Design the front half of a gimbal camera's case. It holds the lens true to the image sensor and hangs on the pitch axles.

Datum: the crossing of the lens axis and the pitch axis. The axles have 2.72 mm ends to be pressed in, from 10.6 mm out on each side; the yoke's faces start 13.4 mm out. A glass frame, 25.5 x 23.1 mm, is bonded on 10.5 mm ahead. The rear half, 26 mm wide and 23.6 high with 5.5 mm corners, meets yours 3.6 mm behind. The sensor board's front face is 4.6 mm behind; M1.6 screws pass it at (8, 6.8) and (-8, -6.8), right and up as seen from the front, and hold the rear half too.

The lens barrel is 10.4 mm across, but 12.8 from 6.6 mm ahead of the datum to 2.5 behind, so it goes in from the rear. It is moved for focus and tilt with the sensor running, then fixed. The board gives off up to 1 W. Outdoors, 0 to 40 °C; 300,000 a year.

One watt in a closed case and a lens that must keep its focus both ask for metal. A380, die-cast, gives 1.1 mm walls at this volume. Only the fits are cut: the axle seats are reamed and the screw posts drilled and tapped. The case is then painted, with the seats and threads plugged: a film of 0.02 mm in a seat would triple the axle's press.

The outside has 1 degree of draft, which takes it from 26 mm at the joint to 25.5 at the front, flush with the glass frame. Beside the axles it is about 25.9 mm wide and clears the yoke by nearly 0.5 mm a side.

Both axle seats are bored 2.70 mm in one line, so each axle is 0.02 tight. Bosses inside lengthen the grip to about 2 mm; they run on to the front wall so that the core can draw.

The lens seat, in a collar, has 1 degree of draft: it is 10.86 mm wide at the front and 10.73 at the rear. The gap of 0.17 to 0.23 mm round the barrel allows focusing and is then filled with adhesive.

Two posts, tied to the corners, carry the board 1 mm behind the joint and take 5 mm of thread.

The part in FreeCAD (millimetres):

```python
"""Camera front."""

import math

import FreeCAD as App
import Part
from FreeCAD import Vector

WALL = 1.1
AXLE_Z = (-2.8, 5.2)
AXLE_SEAT = 2.7
PITCH_AT = 13.4
CAMERA_SIZE, CAMERA_R, CAMERA_Y = (26, 23.6), 5.5, (-13, -10.5, 3.6, 11)  # glass frame, front wall, seam, back
LENS_D = 10.4
CAMERA_SCREW, SENSOR_Y, LENS_PLAY = (8, 6.8), 4.6, 0.3
SIDES = (1, -1)


def tan(degrees):
    return math.tan(math.radians(degrees))


def centred(w, h, r=0, x=0, z=0):
    return x - w / 2, x + w / 2, z - h / 2, z + h / 2, r


def inset(rect, by):
    """The outline with its sides moved inward."""
    x0, x1, z0, z1, r = rect
    return x0 + by, x1 - by, z0 + by, z1 - by, r and r - by


def outline(rect, y):
    """A closed wire across y, with its corners rounded."""
    x0, x1, z0, z1, r = rect
    corners = [Vector(x0, y, z0), Vector(x1, y, z0), Vector(x1, y, z1), Vector(x0, y, z1)]
    if not r:
        return Part.makePolygon(corners + corners[:1])
    ways = [Vector(1, 0, 0), Vector(0, 0, 1), Vector(-1, 0, 0), Vector(0, 0, -1)]
    edges = []
    for k, corner in enumerate(corners):
        back, on = ways[k - 1] * -1, ways[k]
        middle = corner + (back + on) * (r * (1 - math.sqrt(0.5)))
        end = corner + on * r
        edges.append(Part.Arc(corner + back * r, middle, end).toShape())
        edges.append(Part.LineSegment(end, corners[(k + 1) % 4] - on * r).toShape())
    return Part.Wire(edges)


def drafted(rect, y0, y1, draft=1):
    """The outline at y0, drawn to y1 and narrowing on the way."""
    narrowed = inset(rect, abs(y1 - y0) * tan(draft))
    return Part.makeLoft([outline(rect, y0), outline(narrowed, y1)], True, True)


def post(x, z, y0, y1, d, draft):
    """A round pin of diameter d at y1, thickening toward its root at y0."""
    h = y1 - y0
    return Part.makeCone(d / 2 + h * tan(draft), d / 2, h, Vector(x, y0, z), Vector(0, 1, 0))


def camera_plan(by=0):
    return inset(centred(*CAMERA_SIZE, CAMERA_R), by)


def camera_screws():
    return [(s * CAMERA_SCREW[0], s * CAMERA_SCREW[1]) for s in SIDES]


def camera_front_room(wall=WALL):
    _, front, seam, _ = CAMERA_Y
    return drafted(camera_plan(wall), seam + 0.5, front + wall, 1.6)


CAMERA_THREAD = 5  # depth of the case screws' thread


def camera_front_casting():
    _, front, seam, _ = CAMERA_Y
    case = drafted(camera_plan(), seam, front, 1).cut(camera_front_room())
    inside = camera_front_room(WALL / 2)
    seat = drafted((PITCH_AT + AXLE_Z[0] - 0.1, 14, -2.8, 2.8, 1), 2.8, front + 0.6, -1.6).common(inside)
    pieces = [seat, seat.mirror(Vector(0, 0, 0), Vector(1, 0, 0))]
    for x, z in camera_screws():
        rib = drafted(centred(4, 4, 0, x * 1.24, z * 1.28), seam - 0.6, front + 0.6, -1.6).common(inside)
        pieces.append(post(x, z, front + 0.6, SENSOR_Y, 3.6, 1.6).fuse(rib))
    pieces.append(post(0, 0, front + 0.6, front + 3.6, LENS_D + LENS_PLAY + 2.2, 3))
    for piece in pieces:
        case = case.fuse(piece)
    case = case.removeSplitter()
    return case.cut(post(0, 0, front - 1, front + 4.5, LENS_D + LENS_PLAY, 1))


def make_camera_front():
    case = camera_front_casting()
    case = case.cut(Part.makeCylinder(AXLE_SEAT / 2, 28, Vector(-14, 0, 0), Vector(1, 0, 0)))
    down = Vector(0, -1, 0)
    for x, z in camera_screws():
        thread = Part.makeCylinder(0.8, CAMERA_THREAD, Vector(x, SENSOR_Y, z), down)
        drill = Part.makeCylinder(0.625, 1, Vector(x, SENSOR_Y - CAMERA_THREAD, z), down)
        tip = Part.makeCone(0.625, 0, 0.38, Vector(x, SENSOR_Y - CAMERA_THREAD - 1, z), down)
        case = case.cut(thread.multiFuse([drill, tip]))
    return case.removeSplitter()


result = make_camera_front()
Part.show(result)
```
